Each axis of our camera positioner needs a worm, two in a unit, so 1,200 a year. It drives a bronze wheel with 70 right-hand teeth of module 0.5, 35 mm pitch diameter and 20° pressure angle, at a centre distance of 22.75 mm. The ratio is 70:1. With the motor off, a load of 2.8 N m on the wheel must not turn it back; running friction in the grease is about 0.067.

The worm sits on the motor's own shaft, which has no outer bearing. From the motor's flange, the shaft is 24 mm long and 6.35 mm in diameter, with a flat 0.5 mm deep over its last 18 mm. A pilot stands 2 mm out of the flange, and the mesh is centred at 21.6 mm. The worm enters the gearbox through a 13.5 mm hole. It turns at 700 rpm and takes up to 331 N along its axis at stall.

The ratio makes it single-start, and the centre distance leaves a pitch diameter of 2 × 22.75 - 35 = 10.5 mm. The lead angle is then 2.7°, against a friction angle of 4.1° on the 20° flanks, so the wheel can't drive it back.

Sliding on bronze asks for a hard, smooth flank. I turn and thread the worm from 16MnCr5, case-harden the thread to 58 HRC and polish the flanks. The bore is ground to fit the motor's shaft closely.

The thread is 12 mm long and 11.5 mm across. Behind a 9 mm neck follows a hub, 12 mm across and 10 mm long, which passes the 13.5 mm hole. It reaches back to 0.6 mm from the motor's pilot and so stiffens the unsupported shaft for most of its length.

Two M3 set screws at right angles hold the thrust, one of them on the flat. The hub is left soft, so their tapped holes don't turn brittle.

The model, in build123d:

```python
"""Worm. Right-handed, with the middle of its thread at z = 0 and its hub toward the motor at -z."""

import math
from build123d import *

BREAK = 0.3  # broken edges and lead-ins
MODULE = 0.5
PRESSURE_ANGLE = 20
BACKLASH = 0.03
WORM_PITCH_D = 10.5
LEAD = math.pi * MODULE
WORM_D, WORM_ROOT_D = WORM_PITCH_D + 2 * MODULE, WORM_PITCH_D - 2.5 * MODULE
WORM_GROOVE_TIP = LEAD / 2 + BACKLASH - 2.5 * MODULE * math.tan(math.radians(PRESSURE_ANGLE))
WORM_LENGTH, WORM_END_CHAMFER = 12, 1
WORM_NECK_D, WORM_NECK, WORM_NECK_R = 9, 3, 0.5
WORM_HUB_D, WORM_HUB = 12, 10  # reaches back to the motor's pilot, and stiffens the shaft
WORM_BACK = -WORM_LENGTH / 2 - WORM_NECK - WORM_HUB
WORM_SCREW_Z = WORM_BACK + 6.5
MOTOR_SHAFT_D = 6.35
ON_BASE = (Align.CENTER, Align.CENTER, Align.MIN)
HANGING = (Align.CENTER, Align.CENTER, Align.MAX)
BACK = (1, 0, 0)
LEFT = (0, 1, 0)
DOWN = (0, 0, -1)


def facing(at, out):
    """A place on a face, with z pointing out of it."""
    return Location(Plane(origin=at, z_dir=out))


def bore(at, out, d, depth, lead_in=0):
    with Locations(facing(at, out)):
        Cylinder(d / 2, depth, align=HANGING, mode=Mode.SUBTRACT)
        if lead_in:
            Cone(d / 2, d / 2 + lead_in, lead_in, align=HANGING, mode=Mode.SUBTRACT)


def rims(part):
    """The outer edges of a piece's top and bottom faces."""
    return [edge for face in (part.faces().sort_by(Axis.Z)[k] for k in (0, -1)) for edge in face.outer_wire().edges()]


turns = math.ceil(WORM_LENGTH / 2 / LEAD) + 1
over = WORM_D / 2 + 0.1
mouth = WORM_GROOVE_TIP / 2 + (over - WORM_ROOT_D / 2) * math.tan(math.radians(PRESSURE_ANGLE))
with BuildPart() as groove:
    with BuildSketch(Plane.XZ):
        Polygon((WORM_ROOT_D / 2, -WORM_GROOVE_TIP / 2), (over, -mouth), (over, mouth), (WORM_ROOT_D / 2, WORM_GROOVE_TIP / 2), align=None)
    with BuildLine():
        Helix(LEAD, LEAD, WORM_PITCH_D / 2)
    sweep(is_frenet=True)
with BuildPart() as worm:
    Cylinder(WORM_D / 2, WORM_LENGTH, rotation=(0, 0, 90))
    chamfer(rims(worm), WORM_END_CHAMFER)
    for turn in range(-turns, turns):
        add(Pos(0, 0, turn * LEAD) * groove.part, mode=Mode.SUBTRACT, clean=False)
    with Locations((0, 0, WORM_BACK)):
        Cylinder(WORM_HUB_D / 2, WORM_HUB, align=ON_BASE)
        Cylinder(WORM_NECK_D / 2, WORM_HUB + WORM_NECK, align=ON_BASE)
    fillet(worm.edges().filter_by(GeomType.CIRCLE).group_by(Axis.Z)[1].sort_by(SortBy.RADIUS)[0], WORM_NECK_R)
    chamfer(worm.edges().group_by(Axis.Z)[0], BREAK)
    bore((0, 0, WORM_BACK), DOWN, MOTOR_SHAFT_D, WORM_LENGTH / 2 - WORM_BACK, BREAK)  # ground H6 for the motor's h6 shaft
    bore((WORM_HUB_D / 2, 0, WORM_SCREW_Z), BACK, 3, WORM_HUB_D / 2)  # two set screws hold the thrust, one of them on the flat
    bore((0, WORM_HUB_D / 2, WORM_SCREW_Z), LEFT, 3, WORM_HUB_D / 2)

result = worm.part
```
